Eight wires leave a motor through its rear shield: three of 2.1 mm and five of 1.5. Seal them to IP40, and pass any tug on them into the shield, not to their solder joints.

Stations run forward from the shield's back face, heights from the shaft axis. The shield's wall lies between about 26.4 and 29.6 high. Its notch starts at 5.5, is 10 wide there and 11.4 at 18.5, and stays open to the front. At 18.5 the housing tube's end closes it; the tube's 57 bore covers the shield's spigot as far as 21.5. A circuit board 52 across starts at 20.4. The wires go straight up in a bunch round 10.5. Behind 0 is the encoder's room. A brass ring 3.5 long will be crimped round the wires' exit, to 9.6 inside, and a sleeve shrunk over it. Housing up to 90 °C; 5,000 a year.

NBR stands the heat and any oil, and can be pressed in a mould with a pin for each wire. The part slides into the open notch with its wires already in it.

It grips the wall from both sides. Outside is a pad 17 x 15.5; inside, one closed flange 19 wide, about 2.4 thick in the middle, overlaps the notch by some 4 mm a side. An outward pull presses that flange against the shield. A tongue runs 3 mm forward under the tube's end and nearly fills the gap in the spigot, 0.5 clear of the circuit board.

Each wire has its own hole, of the wire's size, so it can be drawn through during fitting and no gap stays between wires. The thick ones lie in a row and the thin ones in a zigzag, which packs all eight into a spout of 10.4. Crimping to 9.6 takes about a fifth of the rubber's section there and locks the wires. The spout is 4.5 long for the 3.5 ring.

The part in build123d (millimetres):

```python
"""Lead grommet. Slides into the rear shield's notch with its wires in it, and the tube shuts it in.
Origin on the shaft axis at the rear shield's back face, with +z forward and +y up. Names ending in _Z count from the motor's mounting face, 107.5 further forward."""

from math import dist, radians, tan
from build123d import *

FLANGE = 60
BODY_D = 59.5
REAR_SEAM_Z = -89
BACK_Z = -107.5
SLIP = 0.04
CORE_DRAFT = 3
MOULD_DRAFT = 1
SPIGOT_D = 57
SPIGOT_L = 3
SPIGOT_BORE = 53.6
CAST_FILLET = 0.8
EXIT_Z, PAD_W, PAD_L, PAD_TOP, PAD_BOSS_D, PAD_BOSS_H = -97, 17, 15.5, 30.5, 13, 1.5
NOTCH_W, NOTCH_END_Z, GROMMET_FOOT, GROMMET_TONGUE = 10, -102, 21, 26.5
GROMMET_FLANGE_W, GROMMET_FLANGE_R, GROMMET_FLANGE_Z = 19, 24, -103.6
SPOUT_D = 10.4
SPOUT_L = 4.5
WAY_PITCH = 2.8
PHASE_HOLES = [(k * WAY_PITCH, 2) for k in (-1, 0, 1)]
HALL_HOLES = [(k * WAY_PITCH / 2, -3.3 if k % 2 else -1.5) for k in range(-2, 3)]
SPOUT_FOOT = PAD_TOP + PAD_BOSS_H
PHASE_WIRE = 2.1
HALL_WIRE = 1.5


def lean(height, draft):
    return abs(height) * tan(radians(draft))


def half_section(points, rounded=(), radius=0):
    """A (radius, z) outline to revolve; the corners listed in rounded get the radius."""
    with BuildSketch(Plane.XZ) as section:
        with BuildLine():
            Polyline(points, close=True)
        make_face()
        if rounded:
            fillet([v for v in section.vertices() if any(dist((v.X, v.Y), points[k]) < 1e-6 for k in rounded)], radius)
    return section.sketch


ON_FOOT = (Align.CENTER, Align.CENTER, Align.MIN)


def lead_notch():
    """The notch for the lead grommet, in the rear shield's coordinates; it widens toward the seam."""
    height = REAR_SEAM_Z + SPIGOT_L + 1 - NOTCH_END_Z
    with BuildSketch(Plane.XZ.offset(-GROMMET_FLANGE_R + 1)) as notch:
        with Locations((0, NOTCH_END_Z - BACK_Z)):
            Trapezoid(NOTCH_W + 2 * lean(height, CORE_DRAFT), height, 90 - CORE_DRAFT, rotation=180, align=(Align.CENTER, Align.MAX))
        fillet(notch.vertices().group_by(Axis.Y)[0], CAST_FILLET)
    return notch.sketch


def wire_holes():
    """A hole for each phase and Hall wire, in the rear shield's coordinates"""
    with BuildSketch(Plane.XZ.offset(-GROMMET_FOOT)) as holes:
        for places, diameter in ((PHASE_HOLES, PHASE_WIRE), (HALL_HOLES, HALL_WIRE)):
            with Locations((0, EXIT_Z - BACK_Z)), Locations(places):
                Circle(diameter / 2)
    return holes.sketch


seam, outlet, flange_end = REAR_SEAM_Z - BACK_Z, EXIT_Z - BACK_Z, GROMMET_FLANGE_Z - BACK_Z
with BuildPart() as wall:
    revolve(half_section([(SPIGOT_BORE / 2 - lean(seam + SPIGOT_L, 2 * MOULD_DRAFT), 0), (BODY_D / 2 - lean(seam, MOULD_DRAFT), 0),
                          (BODY_D / 2, seam), (SPIGOT_BORE / 2 - lean(SPIGOT_L, 2 * MOULD_DRAFT), seam)]), Axis.Z)
    extrude(lead_notch(), amount=-FLANGE / 2, mode=Mode.SUBTRACT)
with BuildPart() as grommet:
    for width, length, top in ((PAD_W, PAD_L, PAD_TOP), (GROMMET_FLANGE_W, seam - flange_end, SPIGOT_BORE / 2)):
        with BuildSketch(Plane.XZ.offset(-GROMMET_FOOT)):
            with Locations((0, seam - length / 2)):
                Rectangle(width, length)
        extrude(amount=GROMMET_FOOT - top)
    for diameter, top in ((PAD_BOSS_D, SPOUT_FOOT), (SPOUT_D, SPOUT_FOOT + SPOUT_L)):
        with BuildSketch(Plane.XZ.offset(-PAD_TOP)):
            with Locations((0, outlet)):
                Circle(diameter / 2)
        extrude(amount=PAD_TOP - top)
    add(wall.part, mode=Mode.SUBTRACT)
    # one closed flange behind the wall, and a tongue under the tube's end
    Cylinder(GROMMET_FLANGE_R, seam, align=ON_FOOT, mode=Mode.SUBTRACT)
    Cylinder(SPIGOT_BORE / 2, flange_end, align=ON_FOOT, mode=Mode.SUBTRACT)
    with BuildSketch(Plane.XY.offset(seam)):
        Circle((SPIGOT_D - SLIP) / 2)
        Circle(GROMMET_TONGUE, mode=Mode.SUBTRACT)
        Rectangle(NOTCH_W + 1, FLANGE, align=(Align.CENTER, Align.MIN), mode=Mode.INTERSECT)
    extrude(amount=SPIGOT_L)
    extrude(wire_holes(), -FLANGE / 2, mode=Mode.SUBTRACT)

result = grommet.part
```
